- Closes the back of a countertop oven, lets cooling air out, and is the only panel a service engineer takes off.
- Datum: x from the middle, z up from the bench.
- It lies against one flat plane formed by four neighbours: base wall (x ±270, up to z 115), top cover (upper edge z 544) and two side panels (outer faces x ±294.8).
- M4 screw points: base x ±110, z 107; top x 0 and ±240, z 532; sides x ±284, z 60 and 300.
- Water inlet, reset button, fuse and cord gland sit on the base wall at z 62, between x -77 and 235. They must stay connected when the cover comes off.
- A 25 mm vent tube comes through at x -200, z 455, rising outward by 3°.
- Air enters the base through 40 cm² of holes; the way out should be no smaller.
- Dry, warm, facing a wall. 2,000 a year.

Nobody sees this panel and it stays dry, so it is galvanised steel, 1 mm thick. Because all its neighbours end in one plane, it can stay flat, 586 x 515.5 mm, with no bends at all. A turret press makes the notch, holes and louvres in one clamping.

A notch 490 wide, up to z 99, goes round the water, cord and fuse. The cover lifts away with everything connected and still overlaps the base wall by 16 mm above and 25 mm at each side.

There are 24 louvres, each 80 mm long. Each opens about 4 mm x 74 mm, together some 71 cm² against the 40 cm² of inlets. They open downward, so drips from above stay out.

The vent hole is 28 mm, which lets the cover slide off along the sloping tube. The nine screw holes are 5.5 mm, to take up the spread of four separately bent neighbours.

CAD program (FreeCAD, mm):

```python
"""Rear cover."""

from math import radians, tan
import FreeCAD as App
import Part
from FreeCAD import Vector

T = 1
STOUT = 1.5
FLOAT = 5.5  # clearance for the M4 screws whose holes meet across several bends
HALF, DEPTH, FOOT_H = 294, 580, 25
FLOOR = FOOT_H + STOUT
TOP = 543
REAR = DEPTH + T  # top, sides and base end in this plane, and the rear cover lies on them
SERVICE_HALF = 270
SERVICE_TOP = 115
REAR_SCREWS = {"base": [(x, 107) for x in (-110, 110)], "top": [(x, TOP - 11) for x in (-240, 0, 240)], "sides": [(x, z) for x in (-284, 284) for z in (60, 300)]}
LOUVRE_L, LOUVRE_W, LOUVRE_H = 80, 10, 5
LOUVRES = [(x, z + 22 * row) for x in (-100, 0, 100) for z in (170, 380) for row in range(4)]
BACK_Y = 480
VENT = (-200, 450)
VENT_D = 25
VENT_RISE = 3


def on_wall(places, y):
    return [Vector(x, y, z) for x, z in places]


def hoods(y):
    """Solid wedges for the louvres, standing on the plane at y. Cutting a second set, T further in, hollows them and opens them at the bottom."""
    wedges = []
    for p in on_wall(LOUVRES, y):
        left, right = p.x - LOUVRE_L / 2, p.x + LOUVRE_L / 2
        bottom, top = p.z - LOUVRE_W / 2, p.z + LOUVRE_W / 2
        wedges.append(Part.makeWedge(
            left, y, bottom, bottom, left + LOUVRE_H,
            right, y + LOUVRE_H, top, bottom, right - LOUVRE_H,
        ))
    return wedges


def holes(places, d):
    return [Part.makeCylinder(d / 2, T, p, Vector(0, 1, 0)) for p in on_wall(places, REAR)]


side = HALF - T
notch = SERVICE_HALF - 25

outline = on_wall([
    (-side, FLOOR),
    (-notch, FLOOR),
    (-notch, SERVICE_TOP - 16),
    (notch, SERVICE_TOP - 16),
    (notch, FLOOR),
    (side, FLOOR),
    (side, TOP - 1),
    (-side, TOP - 1),
], REAR)

cover = Part.Face(Part.makePolygon(outline + outline[:1])).extrude(Vector(0, T, 0))
cover = cover.fuse(hoods(REAR + T))
cover = cover.cut(hoods(REAR))
cover = cover.cut(
    holes(sum(REAR_SCREWS.values(), []), FLOAT)
    + holes([(VENT[0], VENT[1] + (REAR - BACK_Y) * tan(radians(VENT_RISE)))], VENT_D + 3)
)

result = cover.removeSplitter()
Part.show(result)
```
